- Holds a 1.1 kg depth camera on the mast of a driverless stacker, looking forward and 30° down at the load.
- Datum: y from the truck's nose, z from the floor.
- Mast upright: a flat outer side from y 630 to 782, up to z 1,935, with a wall 22 thick.
- The camera's mounting side lies in the same plane as that face, with the camera's body toward the mast's middle. Its centre is at y 765, z 2,135.
- It has two M6 threads, 45 mm either side of its centre along its own upright axis, which leans forward by 30°.
- Loads stand from y 850 onward, and nothing may reach there.
- The truck brakes and crosses 2 mm floor steps; the picture should not shake.
- One per truck, 150 a year.

Camera and upright share one plane, so a flat plate joins them without a bend. I laser-cut it from 8 mm S355 and powder coat it.

Shaking decides the thickness, as the camera weighs only 11 N. From the upper screw to the camera's centre is 225 mm. A strip 55 x 8 has a sideways stiffness of 3EI/L³ = 130 N/mm there, which with 1.1 kg of camera and 0.45 kg for the plate's own share in the swing gives about 46 Hz, or slightly less, as the camera also tilts. At 4 mm it would be 18 Hz.

The lower part stands upright, 55 wide, with two M8 screws 50 mm apart into the mast's thick wall. The upper part leans forward by 30° and is 50 wide, so it follows the camera's side and both M6 holes lie on its length. The plate ends at about y 812, some 37 mm short of the load. Its corners are rounded by 8 to 30 mm.

CAD program (CadQuery, mm):

```python
"""Camera bracket."""

import cadquery as cq

PLATE = 8
MAST_HALF = 225
CAMERA_Y, CAMERA_Z, CAMERA_TILT = 765, 2135, 30
CLEARANCE = {3: 3.4, 4: 4.5, 5: 5.5, 6: 6.6, 8: 9, 10: 11, 12: 13.5, 16: 17.5}
SIDES = (1, -1)

BRACKET_HOLES = [(735, z) for z in (1860, 1910)]
CAMERA_HOLES = [(0, s * 45) for s in SIDES]

# A closed outline; the third number rounds that corner.
PROFILE = [(710, 1835, 8), (765, 1835, 8), (765, 2085, 30), (818, 2177, 15), (775, 2202, 15), (710, 2090, 30)]

outer = cq.Workplane("YZ", origin=(-MAST_HALF - PLATE, 0, 0))
camera = cq.Workplane("YZ", origin=(-MAST_HALF - PLATE, CAMERA_Y, CAMERA_Z)).transformed(rotate=(0, 0, -CAMERA_TILT))

part = outer.polyline([(y, z) for y, z, _ in PROFILE]).close().extrude(PLATE)
for y, z, radius in PROFILE:
    corner = cq.selectors.NearestToPointSelector((-MAST_HALF - PLATE / 2, y, z))
    part = part.edges("|X").edges(corner).fillet(radius)

result = (
    part.copyWorkplane(outer)
    .pushPoints(BRACKET_HOLES)
    .circle(CLEARANCE[8] / 2)
    .cutBlind(PLATE)
    .copyWorkplane(camera)
    .pushPoints(CAMERA_HOLES)
    .circle(CLEARANCE[6] / 2)
    .cutBlind(PLATE)
)
```
